Fumes in a laboratory machine are drawn up through two stacked filter cartridges. This housing encloses them and carries the fan. Datum: centre of the filters' footprint, on the deck on which they stand.

- Each cartridge is 255 mm wide, 205 mm deep and 70 mm high. Users pull them out to the front. A 4 mm chamfer on the rear top edge leads a cartridge under the foam.
- Air enters through the deck and must not bypass the cartridges.
- A foam frame, 250 x 200 mm outside with a 12 mm rim, seals the upper cartridge from above. It is 12 mm thick when free, works at 9 mm and then presses with 3 kPa.
- The fan stands on top, central to within 2 mm: 120 mm square, throat 114 mm, 4.2 mm tapping screws on a 105 mm square, 0.22 kg. Its finger guard covers the upper side only; from below its blades are open, and start 8.5 mm above the roof.
- Room: 10 mm in front of the cartridges, 5 mm behind, 25 mm at each side.
- Build rate: 600 machines a year.

The seal sets the height. Two cartridges stand 140 mm high and the foam works at 9 mm, so the roof's underside lies 149 mm above the deck. The foam then pushes up with 10,200 mm² x 0.003 MPa = 31 N.

The housing is an upturned box of 1.5 mm DC01 sheet, laser-cut and folded. Its two sides and back reach down to the deck, where they are welded, and it is powder coated with the cabinet. 

Inside it is 257 mm wide, which gives a cartridge 1 mm of play at each side: enough to slide, and little enough to guide it squarely under the foam. There are 2 mm behind it.

The front is open for changing filters, except for a lip 9.5 mm deep under the roof's edge. It stiffens that edge against the foam and ends 1 mm above the upper cartridge, which passes beneath it.

The roof has a grille cut in the same sheet, 114 mm across like the fan's throat, and four 3.3 mm holes for the fan's screws.

A plain open hole is a hazard: with the upper cartridge out, a hand can reach through it to the blades, 8.5 mm above the roof. The grille therefore has six ring slots 4 mm wide with 2 mm webs between them, crossed by four 4 mm spokes, round a blank middle of 46 mm. For slots up to 4 mm wide, ISO 13857 asks for 2 mm to the danger. For 5 mm slots it asks for 10 mm, and the blades are just 8.5 + 1.5 = 10 mm from the roof's underside, with nothing to spare. The slots leave 5,600 mm² open, of the plain hole's 10,200 mm².

CAD program (CadQuery, mm):

```python
"""Filter housing.

The origin is the cabinet's front left corner, on the floor; x runs to the right, y to the rear and z up.
The brief's datum, on the deck, lies at (550, 136, 760).
"""

import cadquery as cq

T = 1.5
DECK_Z = 760
PILOT = 3.3
HOUSING_X, HOUSING_Y, HOUSING_Z, FILTER = (420, 680), (32, 242), 910.5, (255, 205, 70)
FAN_AT = (sum(HOUSING_X) / 2, sum(HOUSING_Y) / 2, HOUSING_Z)
FAN_HOLES = [(x, y) for x in (-52.5, 52.5) for y in (-52.5, 52.5)]
THROAT_D, SLOTS, SLOT_W, WEB_W, SPOKE_W = 114, 6, 4, 2, 4  # the grille that keeps fingers from the fan's blades


def block(a, b):
    """A box between two corners."""
    size = [q - p for p, q in zip(a, b)]
    return cq.Workplane("XY", origin=a).box(*size, centered=False)


def folded_top(plane, span, width):
    """The top sheet with a bend down along both ends of the span."""
    lo, hi = span
    return (
        cq.Workplane(plane, origin=(FAN_AT[0], FAN_AT[1], 0) if plane is None else plane_origin(plane))
        .moveTo(lo, bend_z)
        .radiusArc((lo + zone, HOUSING_Z), zone)
        .lineTo(hi - zone, HOUSING_Z)
        .radiusArc((hi, bend_z), zone)
        .lineTo(hi - T, bend_z)
        .radiusArc((hi - zone, HOUSING_Z - T), -T)
        .lineTo(lo + zone, HOUSING_Z - T)
        .radiusArc((lo + T, bend_z), -T)
        .close()
        .extrude(width / 2, both=True)
    )


def plane_origin(plane):
    """The middle of the housing, along the normal of the plane only."""
    return (0, FAN_AT[1], 0) if plane == "XZ" else (FAN_AT[0], 0, 0)


zone = 2 * T
bend_z = HOUSING_Z - zone
high = HOUSING_Z - DECK_Z
lip = high - 2 * FILTER[2] - 1
lap = T + 0.2
(x0, x1), (y0, y1) = HOUSING_X, HOUSING_Y

# top sheet and its four bends
body = folded_top("XZ", HOUSING_X, y1 - y0 - 2 * zone).union(
    folded_top("YZ", HOUSING_Y, x1 - x0 - 2 * zone)
)

# left and right flanges, then the fore lip and the aft flange between them
body = (
    body.union(block((x0, y0, DECK_Z), (x0 + T, y1, bend_z)))
    .union(block((x1 - T, y0, DECK_Z), (x1, y1, bend_z)))
    .union(block((x0 + lap, y0, HOUSING_Z - lip), (x1 - lap, y0 + T, bend_z)))
    .union(block((x0 + lap, y1 - T, DECK_Z), (x1 - lap, y1, bend_z)))
)

# grille under the fan: ring slots from the throat inward, crossed by spokes along x and y
cx, cy, _ = FAN_AT
spokes = block((cx - THROAT_D, cy - SPOKE_W / 2, DECK_Z), (cx + THROAT_D, cy + SPOKE_W / 2, HOUSING_Z + 2 * T)).union(
    block((cx - SPOKE_W / 2, cy - THROAT_D, DECK_Z), (cx + SPOKE_W / 2, cy + THROAT_D, HOUSING_Z + 2 * T))
)
for k in range(SLOTS):
    r = THROAT_D / 2 - k * (SLOT_W + WEB_W)
    ring = cq.Workplane("XY", origin=(cx, cy, HOUSING_Z - 2 * T)).circle(r).circle(r - SLOT_W).extrude(3 * T)
    body = body.cut(ring.cut(spokes))

# the fan's screw holes
result = (
    body.faces(">Z").workplane(origin=FAN_AT)
    .pushPoints(FAN_HOLES)
    .hole(PILOT)
)
```
